Keep dirt out of a G1/8 air port between our packing bench and the customer's machine. The port opens in a flat anodised face. From that face down, its thread is 9.73 mm across the outside and 7.5 mm deep; the 8.8 mm core hole goes on to 11 mm.

The plug goes in with a thumb and comes out with a finger, without tools, and must not drop out in the box or leave scraps in the port. It sees no pressure. It is thrown away after use, so it has to be cheap: 4,000 a year. On one side of the port, nothing stands up from the face for at least 30 mm.

The plug must grip a thread but go in straight, so it relies on crushing. A hollow 7.6 mm stem, 6 mm long, slips into the port, and three ribs 0.8 mm wide stand out to the thread's full 9.73 mm. LDPE is soft enough to yield there without tearing. A 15 degree ramp on each rib lets a thumb push it home.

A 17 mm lid, 1 mm thick, covers the mouth and stops the plug on the face. Two flat arms run out from it to a crossbar 23 mm from the port's middle and form a loop that a fingernail can lift. The bar is 1.8 mm thick and the arms 0.9 mm, so the arms bend up while the bar gives a grip.

It is injection moulded in one piece, with 1 degree of draft on the stem inside and out.

The part in build123d (millimetres):

```python
"""Loop shipping plug."""

import math
from build123d import *

DRAFT = 1
G1_8 = (9.728, 0.907, 8.8)  # ISO 228 pipe thread
PLUG_D, PLUG_T, PLUG_DISH, PLUG_DOME, PLUG_DISH_DEPTH = 17, 1, 7.4, 5.4, 0.2
PLUG_STEM, PLUG_STEM_BORE, PLUG_STEM_L = 7.6, 5.6, 6
PLUG_RIBS, PLUG_RIB_W = 3, 0.8  # they crush into the port's thread
PLUG_RIB_L, PLUG_RIB_RAMP = 5.5, 15  # length, and degrees of a lead-in that a thumb pushes home
TAB_L, TAB_PITCH, TAB_LOOP_PITCH, TAB_ARM_W, TAB_T = 23, 9.6, 8, 2.4, 0.9
TAB_BAR_L = 11.5
TAB_BAR_W = 3.2
TAB_GRIP_H = 1.8


def shipping_plug(end_pitch):
    """Lid, ribbed stem and the two arms of the pull tab, which ends along +x."""
    taper = PLUG_STEM_L * math.tan(math.radians(DRAFT))
    dish, root = PLUG_T - PLUG_DISH_DEPTH, PLUG_D / 4
    wall, foot = (PLUG_STEM + PLUG_STEM_BORE) / 4, -PLUG_RIB_L
    lead = (G1_8[0] - PLUG_STEM) / 2 / math.tan(math.radians(PLUG_RIB_RAMP))
    with BuildPart() as plug:
        with BuildSketch(Plane.XZ) as half:
            with BuildLine():
                Polyline((0, PLUG_T), (0, 0), (PLUG_STEM_BORE / 2, 0), (PLUG_STEM_BORE / 2 + taper, -PLUG_STEM_L), (PLUG_STEM / 2 - taper, -PLUG_STEM_L),
                         (PLUG_STEM / 2, 0), (PLUG_D / 2, 0), (PLUG_D / 2, PLUG_T), (PLUG_DISH / 2, PLUG_T), (PLUG_DOME / 2, dish))
                TangentArc((0, PLUG_T), (PLUG_DOME / 2, dish), tangent=(1, 0))
            make_face()
            fillet(half.vertices().group_by(Axis.X)[-1].sort_by(Axis.Y)[-1], PLUG_T / 2)
        revolve(axis=Axis.Z)
        for rib in range(PLUG_RIBS):
            with BuildSketch(Plane.XZ.rotated((0, 0, 360 * rib / PLUG_RIBS))):
                Polygon((wall, 0), (wall, foot), (PLUG_STEM / 2, foot), (G1_8[0] / 2, foot + lead), (G1_8[0] / 2, 0), align=None)
            extrude(amount=PLUG_RIB_W / 2, both=True)
        with BuildSketch():
            Polygon((root, (TAB_PITCH - TAB_ARM_W) / 2), (TAB_L, (end_pitch - TAB_ARM_W) / 2),
                    (TAB_L, (end_pitch + TAB_ARM_W) / 2), (root, (TAB_PITCH + TAB_ARM_W) / 2), align=None)
            mirror(about=Plane.XZ)
        extrude(amount=TAB_T)
    return plug.part


with BuildPart() as plug:
    add(shipping_plug(TAB_LOOP_PITCH))
    with BuildSketch(), Locations((TAB_L, 0)):
        RectangleRounded(TAB_BAR_W, TAB_BAR_L, TAB_BAR_W / 3)
    extrude(amount=TAB_GRIP_H)
    fillet(plug.edges().group_by(Axis.Z)[-1], TAB_GRIP_H / 3)

result = plug.part
```
